Steam leaves a canner through this pipe, and a loose regulator hangs on its mouth, weighing 27, 52 or 77 g, which must lift at 34 to 41, 69 to 76 and 103 to 110 kPa. The datum is the top of the lid's crown at its centre: the lid is 3 mm thick with an 8.4 mm hole, a soft sealing ring 14 mm across and 1 mm thick lies on it, and an M8 × 1 nut 6.8 mm high goes on from inside. The regulator closes the mouth with a cone, its 9 mm socket surrounds the pipe, and its lower rim hangs 14.7 mm below the mouth and must stay clear for steam to escape; food may cover the inner end, which can reach 30 mm below the datum. Yearly need: 100,000.

The bore follows from the weights: 0.077 × 9.81 / 0.107 MPa = 7.06 mm², which is 3 mm across. Only the last 5 mm are reamed to that size; below it the bore is 3.5 mm.

Stainless 303 hexagon bar, 12 mm across flats, turns freely and gives the spanner its grip without milling.

- **Mouth:** a sharp edge for the cone, on a 7.8 mm head that leaves 0.6 mm all round in the socket, so the regulator can rock. The 5.5 mm neck below widens the way out for steam.
- **Height:** 20.5 mm above the sealing ring, which leaves 1.3 mm between the regulator's rim and the hexagon.
- **Thread:** M8 × 1 down to 12.5 mm. Ring, lid and nut take 10.8 mm. A 2 mm relief under the hexagon gives the threading tool its run-out.
- **Inlet:** a 2.5 mm cross hole near the end keeps steam flowing if food covers the opening.

CAD program (FreeCAD, mm):

```python
"""Vent pipe; z = 0 is the underside of its hexagon, 1 mm above the datum."""

import FreeCAD as App
import Part
from FreeCAD import Vector
from math import cos, radians, sin, tan

VENT_H, VENT_AF, VENT_HEX_H, VENT_BEVEL = 20.5, 12, 4.5, 30
NECK_D, NECK_H, VENT_HEAD_D, VENT_NOSE_R = 5.5, 12, 7.8, 1.8
WASHER_D = 14
VENT_BORE, SEAT_L, INLET_BORE, INLET_D, INLET_L, CROSS_D, CROSS_Z = 3, 5, 3.5, 6.5, 18, 2.5, -15
VENT_THREAD = 8
VENT_THREAD_L = 12.5
RELIEF_L = 2

step, lead = (VENT_HEAD_D - NECK_D) / 2, (VENT_THREAD - INLET_D) / 2
bevel = (WASHER_D - VENT_AF) / 2 * tan(radians(VENT_BEVEL))
section = [
    (INLET_BORE / 2, -INLET_L), (INLET_D / 2, -INLET_L), (INLET_D / 2, -VENT_THREAD_L),
    (VENT_THREAD / 2, lead - VENT_THREAD_L), (VENT_THREAD / 2, -RELIEF_L), (INLET_D / 2, -RELIEF_L),
    (INLET_D / 2, 0), (WASHER_D / 2, 0), (WASHER_D / 2, VENT_HEX_H - bevel), (VENT_AF / 2, VENT_HEX_H),
    (NECK_D / 2, VENT_HEX_H), (NECK_D / 2, NECK_H), (VENT_HEAD_D / 2, NECK_H + step),
    (VENT_HEAD_D / 2, VENT_H), (VENT_BORE / 2, VENT_H), (VENT_BORE / 2, VENT_H - SEAT_L),
    (INLET_BORE / 2, VENT_H - SEAT_L),
]
profile = Part.makePolygon([Vector(r, 0, z) for r, z in section + section[:1]])
pipe = Part.Face(profile).revolve(Vector(0, 0, 0), Vector(0, 0, 1), 360)
top_edges = [e for e in pipe.Edges if e.BoundBox.ZMin > VENT_H - 0.1]
pipe = pipe.makeFillet(VENT_NOSE_R, [max(top_edges, key=lambda e: e.Length)])

corner_r = VENT_AF / 2 / cos(radians(30))
corners = [
    Vector(corner_r * cos(radians(a)), corner_r * sin(radians(a)), -VENT_H)
    for a in range(0, 360, 60)
]
hexagon = Part.Face(Part.makePolygon(corners + corners[:1])).extrude(Vector(0, 0, 2 * VENT_H))
cross = Part.makeCylinder(CROSS_D / 2, 2 * INLET_D, Vector(0, -INLET_D, CROSS_Z), Vector(0, 1, 0))

result = pipe.common(hexagon).cut(cross).removeSplitter()
Part.show(result)
```
